A drive wheel of 270 mm is held from one side only, by an upright that hangs from a round turning plate. Taking the axle as datum, the turning plate's underside is 167 mm above and the floor 135 mm below. The upright's wheel-side face is 52 mm from the wheel's middle. The wheel's reducer has a body of 130 mm that reaches through the upright into the wheel, and a flange of 190 mm on the outer side with eight M10 screws on 168 mm. One 18 mm cable and two 6 mm leads must pass from the turning axis to the motor, close under the turning plate. The tyre takes up to 7.4 kN upward and 4.4 kN sideways at the floor. Two ribs, 52 mm deep, brace the joint to the turning plate. 36 a year.

The upright is a bracket in bending. Below the ribs the side force gives 4.4 kN × 0.25 m, and the wheel load 7.4 kN × 0.062 m, together about 1.6 kN m. A plate of S355 200 mm wide and 20 mm thick sees some 120 MPa there. Beside the reducer's hole, the reducer's bolted flange shares the load. The 20 mm also gives the M10 threads nearly twice their diameter.

The lower end is a half round of 100 mm radius about the axle. It leaves 11 mm of steel outside the threads and 35 mm above the floor. A notch 76 mm wide and 30 mm high in the top edge lets the cables through; the ribs stiffen the joint beside it.

The plate is cut out and welded first. Then the outer face is skimmed flat where the reducer's flange sits, and the 130.16 mm seat and the eight threads are milled in the same set-up, so that welding can't tilt the axle. The skim takes 1 mm at most, which leaves the threads 19 mm. A 1 mm chamfer on the outer side leads the reducer in.

The model, in build123d:

```python
"""Carrier leg, the upright, drawn lying down: +y is up, and its wheel-side face lies on z = 0.
Its origin lies on the axle; the cables pass through the notch under the turning plate."""

import math
from collections import namedtuple
from build123d import *

PITCH = {3: 0.5, 4: 0.7, 5: 0.8, 6: 1.0, 8: 1.25, 10: 1.5, 12: 1.75, 16: 2.0, 20: 2.5, 24: 3.0}
SEAT_PLAY = 0.16
LEAD_IN = 1
DOWN = (0, 0, -1)
BASE = (Align.CENTER, Align.CENTER, Align.MIN)
WHEEL_D = 270
AXLE_Z = WHEEL_D / 2
LEG_T = 20
LEG_W = 200
LEG_NOTCH_W, LEG_NOTCH_H = 76, 30
REDUCER_D = 130
REDUCER_PCD = 168
HEAD_Z = 302
Bore = namedtuple("Bore", "at way d depth kind pitch", defaults=("plain", None))  # kind: plain, ream, tap, blind tap


def polar(r, degrees):
    return r * math.cos(math.radians(degrees)), r * math.sin(math.radians(degrees))


def circle_of(pcd, count, start=0.0, centre=(0, 0)):
    return [tuple(c + v for c, v in zip(centre, polar(pcd / 2, start + 360 * k / count))) for k in range(count)]


def from_top(spots, top, d, kind="plain", depth=None, pitch=None):
    """Holes down from a face at z = top, through to z = 0 unless a depth is given."""
    return [Bore((x, y, top), DOWN, d, depth or top, kind, pitch) for x, y in spots]


REDUCER_SCREWS = circle_of(REDUCER_PCD, 8, 22.5)
LEG_HOLES = from_top(REDUCER_SCREWS, LEG_T, 10, "tap")


def drill(holes):
    """Cuts a list of holes into the part in hand."""
    for d, depth, kind in dict.fromkeys(hole[2:5] for hole in holes):
        with Locations(*[Plane(hole.at, z_dir=hole.way) for hole in holes if hole[2:5] == (d, depth, kind)]):
            Cylinder(d / 2, depth, align=BASE, mode=Mode.SUBTRACT)
            if kind == "blind tap":
                Cylinder((d - PITCH[d]) / 2, depth + 3 * PITCH[d], align=BASE, mode=Mode.SUBTRACT)


top = HEAD_Z - AXLE_Z
with BuildPart() as leg:
    with BuildSketch():
        Circle(LEG_W / 2)
        Rectangle(LEG_W, top, align=(Align.CENTER, Align.MIN))
        with Locations((0, top)):
            RectangleRounded(LEG_NOTCH_W, 2 * LEG_NOTCH_H, 10, mode=Mode.SUBTRACT)
        Circle((REDUCER_D + SEAT_PLAY) / 2, mode=Mode.SUBTRACT)
    extrude(amount=LEG_T)
    chamfer(leg.faces().sort_by(Axis.Z)[-1].inner_wires()[0].edges(), LEAD_IN)
    drill(LEG_HOLES)

result = leg.part
```
